Below the control bezel of a benchtop vacuum centrifuge, a panel closes the cabinet's front. It is the face people see, touch and wipe, and it carries two stuck-on labels.

Datum, mm: chamber axis at bench level; x right, y back, z up.

- Cover the front from z 12 up to the bezel's lower edge at z 161.
- The bezel's face is bowed at R900 about a vertical line at y 655. The labels, 0.5 thick, should lie flush with it.
- Clear the base floor, whose front edge is R897.5 about the same line.
- Each end enters between the cover's side, inner face x ±173 and front edge y −211.7, and the front frame, outer face x ±171.8.
- M4 screws pass through cover, panel and frame at y −200, z 40 and 135.
- The cover's inner face is painted.
- Resist water and ethanol.
- 800 a year.

This face is touched and wiped, so it has no coat to chip: it is bare brushed stainless steel 304. It is laser-cut, rolled to its bow and then folded at both ends.

The ends have 1.2 mm of room between frame and cover. A 1 mm sheet fills that and leaves 0.2 mm for the cover's paint. The flanges run back to y −188, so the cover laps them by 23.7 mm and hides their edges and holes.

The outside is R899.5, half a millimetre behind the bezel's R900, which brings the 0.5 mm labels flush. Inside, 1 mm remains to the base along the bow, and 0.7 mm at the floor's two front corners. The bow also works as an arch between the screwed ends; a flat 1 mm sheet of this width would give under a hand.

Before each corner the bow changes to a short flat, so the press brake folds from straight sheet. The panel is 148.7 mm high and ends 0.3 mm below the bezel.

Bare metal within reach on a 115 V machine must be earthed, so the panel's flanges stay bare and take their earth from the frame behind them. The frame is bare zinc-coated steel, but it stands on the painted base, and paint is no sure path to earth. Its designer is therefore asked for an M4 x 15 earth stud in the frame's upright wall, at x 120, z 40, pointing back. The wiring's designer is asked for an AWG18 green-yellow wire from there to the base's earth stud at x 120, y −145. At 250 mm long, it can be joined before the frame slides in and hides both studs. The four screws then press the bare flanges against earthed metal. Without that stud and wire the panel has no sure earth, and the machine must not be plugged in.

The model, in CadQuery:

```python
"""Front panel."""

import math
import cadquery as cq

CLEAR = {3: 3.4, 4: 4.5, 5: 5.5, 6: 6.6}  # clearance holes
HALF = 174.5
FRONT = -245
FLOOR = 12
BOW = 900
SHEET, PANEL_T, GAP = 1.5, 1, 0.3
INSIDE, PAINT = HALF - SHEET, 0.2  # nested sheets leave room for their coats
BELT = 161  # the bezel meets the front panel
FLANGE_Y = -188
FRONT_SCREWS = [(FLANGE_Y - 12, z) for z in (40, 135)]

r, x, corner = BOW - 0.5 - PANEL_T / 2, INSIDE - PAINT - PANEL_T / 2, 4.5
turn = math.asin((x - 10) / r)  # the bow ends in a short flat before each corner


def block(grow):
    """The solid within the panel's middle line, grown by this much."""
    bow, side = r + grow, x + grow
    end_x, end_y = bow * math.sin(turn), FRONT + BOW - bow * math.cos(turn)
    corner_y = end_y + (side - end_x) * math.tan(turn)
    return (
        cq.Workplane("XY", origin=(0, 0, FLOOR))
        .moveTo(-end_x, end_y)
        .threePointArc((0, FRONT + BOW - bow), (end_x, end_y))
        .lineTo(side, corner_y)
        .lineTo(side, FLANGE_Y)
        .lineTo(-side, FLANGE_Y)
        .lineTo(-side, corner_y)
        .close()
        .extrude(BELT - FLOOR - GAP)
        .edges("|Z").edges("<X or >X").edges("<Y")
        .fillet(corner + grow)
    )


panel = block(PANEL_T / 2).cut(block(-PANEL_T / 2))
holes = cq.Workplane("YZ").pushPoints(FRONT_SCREWS).circle(CLEAR[4] / 2).extrude(HALF, both=True)

result = panel.cut(holes)
```
